One a year: an insulating tray for the ROV's electronics (1.8 kg), sliding lengthwise in a 144 mm bore. Datum: mid-bore, x forward.

End discs fill x -251.3/-245.3 and 277.7/283.7, with slots 24.4 x 6.4 at y ±50. From below come keel legs, 16 x 6 with 8 x 6 tabs, at x -110 and 162, and fan-plate tabs, 6 x 14, at (123, ±18).

M3 points, top:
- drivers x -172/-108, y ±7/±57
- switch x -38.5/-1.5, y ±11.5
- controller (168.2, -24.1), (169.5, 24.1), (250.7, -24.1), (244.4, 24.1)
- socket (-232.3, ±36)

Below:
- converters x -47/7/57/111, y ±54
- strip (-150, ±30)
- regulator (205, 5/-53)
- balun (-224.3, 5/-49)
- coupler (-224.3, 21/51)

Leads cross near (-68, -41), (36, -41), (262, -36), (-191, 9), (-80, 54). Air must reach both faces.

Boards on both faces want a sheet that insulates and takes threads. I laser-cut 6 mm acrylic, which fits the discs' 6.4 mm slots, and tap the M3 holes straight into it.

At 142 mm wide, its edges clear the bore by about 0.9 mm, so they guide the tray as it slides. Four tabs, 24 mm wide, enter the end discs. The slots for keel and fan plate are 0.4 mm larger than what enters them, for cement.

Alone, the sheet would sag about 4 mm between its discs under 18 N, so it relies on the keel's two legs.

Four windows, all 40 mm long, let air through at the converters and the controller; they also save about 50 g. The widest, 84 mm, leaves 58 mm of sheet beside it, which sees under 4 MPa. Five slots of 20 x 14 mm with round corners pass the leads from face to face.

CAD program (CadQuery, mm):

```python
"""Tray."""

import cadquery as cq

SIDES = (-1, 1)
frame_side = 610
wall = 3.2
half = frame_side / 2
rail_face = half - wall  # from mid-bore to where the end flanges of the bore's tube begin
plate_t = 9.5
flange_face = rail_face + plate_t
cap_inside = flange_face
tray_length = 535
tray_w = 142
tray_t = 6
tab_y, tab_w, tab_play = 50, 24, 0.4
post_length = 60
tray_rear = -cap_inside + post_length
keel_leg = 16
keel_legs = (-110, 162)
converter_xs = (-20, 84)
converter_holes = [(a * 27, b * 54) for a in SIDES for b in SIDES]
terminal_x = -27
terminal_y = 41
fan_x = 120
fan_tab_y = 18
fan_tab_w = 14
driver_x = -140
driver_y = 32
driver_holes = [(a * 32, b * 25) for a in SIDES for b in SIDES]
controller_x = 205
controller_holes = [(-36.8, -24.1), (-35.5, 24.1), (45.7, -24.1), (39.4, 24.1)]
switch_at = (-20, 0)
switch_holes = [(a * 18.5, b * 11.5) for a in SIDES for b in SIDES]
strip_at, strip_ears = (-150, 0), 30
regulator_at, regulator_ears = (205, -24), 29
jack_face = tray_rear + tray_t + 1
header_l = 24
header_ears = 36
header_pitch = 9
module_l = 40
coupler_ears = 15
balun_ears = 27
header_at, coupler_at, balun_at = (jack_face + header_l / 2, 0), (jack_face + module_l / 2, 36), (jack_face + module_l / 2, -22)
wire_slot = (20, 14, 4)
wire_slots = [(x + terminal_x - 21, -terminal_y) for x in converter_xs] + [(262, -36), (-191, header_pitch), (-80, 54)]
window_l, tray_windows = 40, [(converter_xs[1], 0, 84), *[(converter_xs[0], s * 32, 24) for s in SIDES], (controller_x, 36, 44)]  # (x, y, width); they pass air and save weight
lower_standoffs = [(x + u, v) for x in converter_xs for u, v in converter_holes]
upper_standoffs = ([(driver_x + u, s * driver_y + v) for s in SIDES for u, v in driver_holes] + [(controller_x + u, v) for u, v in controller_holes]
                   + [(switch_at[0] + u, switch_at[1] + v) for u, v in switch_holes])
lower_ears = [(x, y + s * ears) for (x, y), ears in ((strip_at, strip_ears), (regulator_at, regulator_ears), (balun_at, balun_ears), (coupler_at, coupler_ears)) for s in SIDES]
upper_ears = [(header_at[0], s * header_ears) for s in SIDES]
tray_taps = upper_standoffs + lower_standoffs + lower_ears + upper_ears

tray = (
    cq.Workplane("XY", origin=(tray_rear + tray_length / 2, 0, 0))
    .box(tray_length - 2 * tray_t, tray_w, tray_t)
    .rarray(1, 2 * tab_y, 1, 2)
    .box(tray_length, tab_w, tray_t)
)

slot_l, slot_w, slot_r = wire_slot
tray = tray.cut(
    cq.Workplane("XY").pushPoints(wire_slots).box(slot_l, slot_w, tray_t).edges("|Z").fillet(slot_r)
)
for x, y, width in tray_windows:
    tray = tray.cut(
        cq.Workplane("XY", origin=(x, y, 0)).box(window_l, width, tray_t).edges("|Z").fillet(tray_t)
    )

tray = (
    tray.faces(">Z").workplane(origin=(0, 0, 0))
    .pushPoints([(x, 0) for x in keel_legs])
    .rect(keel_leg / 2 + tab_play, tray_t + tab_play)
    .cutThruAll()
    .pushPoints([(fan_x + tray_t / 2, s * fan_tab_y) for s in SIDES])
    .rect(tray_t + tab_play, fan_tab_w + tab_play)
    .cutThruAll()
    .pushPoints(tray_taps)
    .hole(3)  # tapped M3
)

result = tray
```
